- Main sheet of the cover round a motor that swings with the tilt axis of a rotary table. It keeps flood coolant and chips off the motor and its cables.
- Datum: the tilt axis, 160 mm above the machine table, and the outer face of the support bracket, which is round with a 112.5 mm radius.
- The motor swings within 58 mm of the axis and ends 154 mm from the bracket's face. Its cables lie in an open turn that needs about 90 mm below the axis and 135 mm behind it.
- Two cable clips hang from the roof, 53 mm behind the axis, at 85 and 105 mm from the bracket.
- Separate flat 2 mm panels close both ends and the back. The back panel's inner face is 165 mm behind the axis.
- Height limit: 320 mm above the machine table.
- 300 a year, without money for moulds.

Coolant strikes the top and front, so these are one sheet without a seam. A single strip of 2 mm DC01 is laser cut and bent into floor, front, rounded brow and roof, and is powder coated after the panels are welded on. This needs no tooling of its own.

The brow has an inner radius of 113 mm about the tilt axis. It carries on the bracket's round outline and sheds coolant and chips. Behind the axis the roof runs flat, which gives the cable clips a level seat, and the space reaches back far enough for the cables' open turn.

The strip is 158 mm wide. With a 2 mm panel at each end the cover is 162 mm long, and the motor keeps 6 mm to the plane of the end panel.

At the back, floor and roof each turn into a 19 mm lip. The lips stiffen the long edges and give the back panel a flat face to lie on.

A 4 mm weep hole in the floor drains any coolant or condensation that does get in.

The model, in FreeCAD:

```python
"""Hood. X runs along the tilt axis, and the bracket's outer face is at X = 377.
Y = 0 is at the axis, with the back at +Y; Z = 0 is the machine table."""

import FreeCAD as App
import Part
from FreeCAD import Vector

X = Vector(1, 0, 0)
Z = Vector(0, 0, 1)
AXIS_Z = 160
BASE_L = 377
SHEET = 2
BEND_R = 3
WEEP_HOLE = 4
HOOD_L = 162
HOOD_R = 114
HOOD_BACK = 164
HOOD_BOTTOM = 34
LIP = 18
HOOD_TOP = AXIS_Z + HOOD_R

x = BASE_L + SHEET
width = HOOD_L - 2 * SHEET


def block(grow):
    """Rounded block along X, larger than the sheet's middle line by grow."""
    s = Part.makeBox(
        width,
        HOOD_R + HOOD_BACK + 2 * grow,
        HOOD_TOP - HOOD_BOTTOM + 2 * grow,
        Vector(x, -HOOD_R - grow, HOOD_BOTTOM - grow),
    )

    def is_crown(e):
        return e.BoundBox.YMax < 0 and e.BoundBox.ZMin > AXIS_Z

    bends = [e for e in s.Edges if e.BoundBox.XLength > width / 2 and not is_crown(e)]
    s = s.makeFillet(BEND_R + grow, bends)
    return s.makeFillet(HOOD_R + grow, [e for e in s.Edges if is_crown(e)])


wrapper = block(SHEET / 2).cut(block(-SHEET / 2))

# Open back between the lips
opening = Part.makeBox(
    width + 2 * SHEET,
    2 * SHEET,
    HOOD_TOP - HOOD_BOTTOM - 2 * LIP,
    Vector(x - SHEET, HOOD_BACK - SHEET, HOOD_BOTTOM + LIP),
)
weep = Part.makeCylinder(WEEP_HOLE / 2, 4 * SHEET, Vector(400, 0, HOOD_BOTTOM - 2 * SHEET), Z)

result = wrapper.cut(opening).cut(weep)
Part.show(result)
```
